Water leaves a pool robot upward through its top, at 15 m³/h, straight from a spinning impeller of 72 mm. This part covers the outlet: a 5.6 mm finger probe must not pass, yet the jet should lose little. Taking the shell's seat as z 0, the seat is a recess of 98.6 mm diameter and nearly 3 mm deep, with a hole of 80.3 mm through it and pilot holes for 2.9 mm screws at (38, 22) and (-38, -22). The pump's shroud, 74 mm in bore, ends at z -16, and the impeller's screw head reaches z -17. It sees full sun and pool chemicals; 20,000 are needed yearly.

Sun and chlorine point to ASA, and the pattern of openings to moulding. Three rings and a central hub divide the outlet into four annular gaps of 5.45 mm at the top face, just under the probe's 5.6. Twelve radial vanes, 2 mm thick, carry the rings. About 2,700 mm² stays open, so 15 m³/h passes at 1.5 m/s.

The rings are 1.7 mm thick at the top and slightly thinner below, which lets the core draw from between them. They reach 3 mm below the seat, well above the impeller's screw.

A collar, 74.8 mm in bore, runs down to z -15.5. It leaves 0.5 mm to the shroud, so little of the jet escapes sideways under the shell. The flange is 98 mm across and 2.5 mm thick, and the hub's top, at 4 mm, stands about 1 mm above the recess's edge. A flat on the rim, 0.6 mm deep, keeps the gate's mark off the shell.

The model, in build123d:

```python
"""Outlet grille."""

import math
from build123d import *

DRAFT = 0.7
GATE_SINK = 0.6
CORNER_R = 1.2
ROOT_R = 0.8
GRILLE_D, GRILLE_Z, OUTLET_D, VANES, GRILLE_RINGS = 98, 262, 80, 12, (16.5, 23.65, 30.8)  # the gaps stop a child's finger of 5.6
GRILLE_SCREWS = [(38, 22), (-38, -22)]
SHROUD_TOP = 246
SHROUD_BORE = 74


def slope(degrees):
    return math.tan(math.radians(degrees))


def outline(corners, inset=0.0):
    """A closed wire through corners (x, y) or (x, y, radius), anticlockwise, moved in by inset."""
    spots, bends, edges = [Vector(c[0], c[1]) for c in corners], [], []
    for k, corner in enumerate(corners):
        come, go = (spots[k] - spots[k - 1]).normalized(), (spots[(k + 1) % len(spots)] - spots[k]).normalized()
        turn = math.atan2(come.cross(go).Z, come.dot(go))
        inward, hand, widen = Vector(-(come + go).Y, (come + go).X).normalized(), math.copysign(1, turn), 1 / math.cos(turn / 2)
        radius = max(corner[2] - hand * inset, 0.3) if len(corner) > 2 and corner[2] else 0
        tip, reach = spots[k] + inward * inset * widen, radius * math.tan(abs(turn) / 2)
        bends.append((tip - come * reach, tip + inward * hand * radius * (widen - 1), tip + go * reach))
    for bend, following in zip(bends, bends[1:] + bends[:1]):
        if (bend[2] - bend[0]).length > 1e-6:
            edges.append(Edge.make_three_point_arc(*bend))
        if (following[0] - bend[2]).length > 1e-6:
            edges.append(Edge.make_line(bend[2], following[0]))
    return Wire(edges)


def rect(x0, x1, y0, y1, radius=0):
    (x0, x1), (y0, y1) = sorted((x0, x1)), sorted((y0, y1))
    return [(x0, y0, radius), (x1, y0, radius), (x1, y1, radius), (x0, y1, radius)]


def prism(corners, z0, z1, draft=DRAFT, inset=0.0, on=Plane.XY):
    """An outline extruded from z0 to z1, growing smaller by the draft."""
    if z1 < z0:
        corners = [(c[0], -c[1], *c[2:]) for c in reversed(corners)]
    face, way = Face(outline(corners, inset)), Vector(0, 0, abs(z1 - z0))
    solid = Solid.extrude_taper(face, way, draft) if draft else Solid.extrude(face, way)
    return on.location * Location((0, 0, z0), (180 * (z1 < z0), 0, 0)) * solid


def turned(profile, x=0, y=0, on=Plane.XY):
    """A profile (radius, z) or (radius, z, corner radius), turned about the z through x, y."""
    return on.location * Pos(x, y) * Solid.revolve(Plane.XZ.location * Face(outline(profile)), 360, Axis.Z)


def post(x, y, z0, z1, d, draft=DRAFT, on=Plane.XY, lead=0):
    """A round boss or hole, d across at z0, growing smaller toward z1; lead chamfers the mouth of a hole."""
    mouth = [(d / 2 + lead, z0), (d / 2, z0 + math.copysign(lead, z1 - z0))] if lead else [(d / 2, z0)]
    return turned([(0, z0), *mouth, (d / 2 - abs(z1 - z0) * slope(draft), z1), (0, z1)], x, y, on)


def around(count, shape, start=0):
    return [Rot(0, 0, start + 360 * k / count) * shape for k in range(count)]


def cut(*tools):
    add(list(tools), mode=Mode.SUBTRACT)


foot, bore = SHROUD_TOP + 0.5 - GRILLE_Z, SHROUD_BORE / 2 + 0.4
with BuildPart() as grille:
    add(turned([(bore, foot), (OUTLET_D / 2 - 0.6, foot), (OUTLET_D / 2 - 0.2, 0, CORNER_R), (GRILLE_D / 2, 0), (GRILLE_D / 2 - 0.1, 2.5, 1.5), (bore - 0.3, 2.5)]))
    add(turned([(0, 1.5), (8, 1.5, ROOT_R), (8.1, -3), (10, -3), (10.2, 2.5), (8, 4, 3), (0, 4)]))
    add([turned([(r - 0.75, -3), (r + 0.75, -3), (r + 0.85, 2.5), (r - 0.85, 2.5)]) for r in GRILLE_RINGS])
    add(around(VANES, prism(rect(9, bore + 1, -1, 1), 2.5, -3, 1), 15))
    cut(*[post(x, y, 3, -1, 3.2, 0) for x, y in GRILLE_SCREWS])
    cut(prism(rect(GRILLE_D / 2 - GATE_SINK, GRILLE_D, -12, 12), 0, 3, -1))  # a flat keeps the gate's vestige off the shell

result = grille.part
```
